The lid of our laser cutter is a smoked glass pane on a pressed steel frame, and your part joins the two. It can be seen through the glass.

From the pane's front left corner, x right and y rearward:
- Glass: 823 x 417.5 x 3.2 mm, 2.75 kg. Its lower rear edge is bevelled from y 415.5 on.
- Frame: its flat top runs from x 4 to 821 and back to y 415.5, with rounded edges. Its window opening is x 166 to 658, y 52.5 to 364.5.
- A glare film, 0.25 mm thick, is stuck under the glass over x 159 to 665, y 45.5 to 371.5.

The glass's upper face must end 4 mm above the frame. The lid opens to 70 degrees, many times a day. Steel and glass expand differently, and the pressing isn't perfectly flat. Yearly need: 15,000.

Glass bonded hard to a steel pressing would be strained by every uneven spot and temperature change. A black adhesive foam tape gives way instead, and looks tidy through the smoked pane.

Its thickness follows from the heights: 4 - 3.2 = 0.8 mm. Over 823 mm, steel outgrows glass by about 0.025 mm for each 10 K, which 0.8 mm of foam takes up in shear.

The outline is 813 x 412.5 mm. It stops 4 to 6 mm inside the glass at the sides and 2 mm short of the rear bevel, so no adhesive is exposed there. The opening is 508 x 328 mm and clears the glare film by 1 mm all round.

That leaves about 168,700 mm² of bond. With the lid open, the glass pulls along it with 27 x sin 70° = 25 N, or 0.00015 MPa.

The tape is die-cut in one piece, so there are no strips to align.

CAD program (FreeCAD, mm):

```python
"""Lid tape, in the machine's coordinates: the pane's front left corner is at x -500, y 37.5, and the frame's top at z 264."""

import FreeCAD as App
import Part
from FreeCAD import Vector

HALF = 500
TOP = 268
LID_X1 = 323
LID_MID = -88
PANE = 4
PANE_Y0 = 37.5
PANE_Y1 = 455
LID_TAPE_T = 0.8
WINDOW_W = 508
WINDOW_Y0 = 82
WINDOW_Y1 = 410


def block(x0, x1, y0, y1, z0, z1):
    return Part.makeBox(x1 - x0, y1 - y0, z1 - z0, Vector(x0, y0, z0))


# bonds the glass to the frame, and takes up their unlike growth
tape = block(6 - HALF, LID_X1 - 4, PANE_Y0 + 1, PANE_Y1 - 4, TOP - PANE, TOP - PANE + LID_TAPE_T)
window = block(LID_MID - WINDOW_W / 2, LID_MID + WINDOW_W / 2, WINDOW_Y0, WINDOW_Y1, TOP - PANE, TOP)
tape = tape.cut(window)

# round the upright corners, outside and in the window
uprights = [e for e in tape.Edges if e.BoundBox.ZLength > LID_TAPE_T / 2]
tape = tape.makeFillet(2, uprights)

result = tape
Part.show(result)
```
